Five spacers a year are wanted for a small walking robot. They hold its two body plates 46.5 mm apart, face to face. That distance matters: leg pivots run between the plates with only 0.5 mm of end float on one side.

Each plate is 2.5 mm thick and has a 5.5 mm hole at the post. An M5 x 16 bolt comes from above and an M5 x 14 screw from below, and the lower plate comes off for service. The legs can push one plate sideways against the other with about 20 N. The tightest neighbour is a battery, whose side is 8 mm from the post's axis. Indoor use, and light weight is welcome.

The length is the one dimension that must be right, and turning faces both ends square to it: 46.5 mm. Acetal rod is light, cuts cleanly and takes a thread that can be undone again.

The diameter is 10 mm. That leaves 2.5 mm of wall outside an M5 thread, and 3 mm to the battery.

A 4.2 mm hole, the core size for M5, runs right through, so one drilling serves both ends. Each end is tapped 16 mm deep. The upper bolt enters 16 - 2.5 = 13.5 mm and the lower one 11.5 mm, so neither reaches the end of its thread, and they stay well apart in the middle. A countersink starts each screw straight, and the outer edges have 0.5 mm chamfers.

CAD program (build123d, mm):

```python
"""Post."""

from build123d import *

SERVO_DOWN = 26
HORN_TOP = 15.5
PAD_H = 4
PIVOT_GAP = 1
EDGE_BREAK = 0.3
SPAN = HORN_TOP + SERVO_DOWN + PAD_H + PIVOT_GAP  # between the plates
POST_D, POST_THREAD, POST_CORE = 10, 16, 4.2
POST_CHAMFER = 0.5
ON_FLOOR = (Align.CENTER, Align.CENTER, Align.MIN)
length = SPAN

with BuildPart() as post:
    Cylinder(POST_D / 2, length, align=ON_FLOOR)
    chamfer(post.edges().filter_by(GeomType.CIRCLE), POST_CHAMFER)
    Hole(POST_CORE / 2)
    with Locations(Plane.XY.offset(length), Plane.YX):
        CounterSinkHole(2.5, 2.5 + EDGE_BREAK, POST_THREAD, 90)  # M5

result = post.part
```
